Inside the tail of a brass guitar body, something must back the 0.8 mm sheet where the strings' anchor hooks on. Datum: the tail's outer face (y = 0) and the top's front face (z = 0).
- The side band's inner face is at y = 0.8 and the top's underside at z = -0.8.
- The top's flange lies inside the band, out to y = 1.75 and down to z = -9, with an inner bend of R3.2.
- A 4 mm wood screw enters on the centreline at z = -37, and its tip reaches y = 23. It must grip firmly.
- The neck's stick, 20 mm wide, ends at y = 29.8, from z = -25.8 to -55.8. A 20 mm square shim, 0.5 to 5.5 mm thick and centred on the stick's end, fills the gap.
- Up to 850 N passes from the tail to the stick.
- It goes in through a 216 mm opening after the shell is soldered.

A glued maple block, 44 mm wide and 50 mm high, spreads the load over the thin sheet. It is sawn from planed stock with the grain across the guitar, so the screw enters side grain, which holds better than end grain.

The face toward the stick is at y = 26.8. That leaves 3 mm for a middling shim, and the screw's tip stops 3.8 mm short of it. A 2.8 mm pilot runs through. The lower edge, at z = -50.8, is level with the shim's, so the shim bears fully: 850 N over about 390 mm² is 2.2 MPa, modest even across the grain.

A rebate, 1.05 mm deep and ending at z = -9.5, steps round the top's flange, so the rest of the face lies against the band. A 2.5 mm chamfer makes room for the bend.

CAD program (CadQuery, mm):

```python
"""Tail block."""

import cadquery as cq

SHEET = 0.8
SOLDER_GAP = 0.15
GLUE_GAP = 0.1
EDGE_R = 4
LAP = 5
FLANGE_INSET = SHEET + SOLDER_GAP  # top and back lap inside the band; solder fills the step, and is dressed smooth
BUTTON_Z = -37
TAIL_BLOCK = (44, 26, 50)
BLOCK_CHAMFER = 2.5
BUTTON_PILOT = 2.8
FLANGE_Y, FLANGE_END = FLANGE_INSET + SHEET + GLUE_GAP, -EDGE_R - LAP - 0.5  # the rebate's floor and lower end

width, thick, height = TAIL_BLOCK
floor, face = -SHEET - height, SHEET + thick
side = [
    (SHEET, floor),
    (face, floor),
    (face, -SHEET),
    (FLANGE_Y + BLOCK_CHAMFER, -SHEET),
    (FLANGE_Y, -SHEET - BLOCK_CHAMFER),
    (FLANGE_Y, FLANGE_END),
    (SHEET, FLANGE_END),
]
block = (
    cq.Workplane("YZ")
    .polyline(side)
    .close()
    .extrude(width / 2, both=True)
    .copyWorkplane(cq.Workplane("XZ"))
    .center(0, BUTTON_Z)
    .hole(BUTTON_PILOT, face)
)

result = block
```
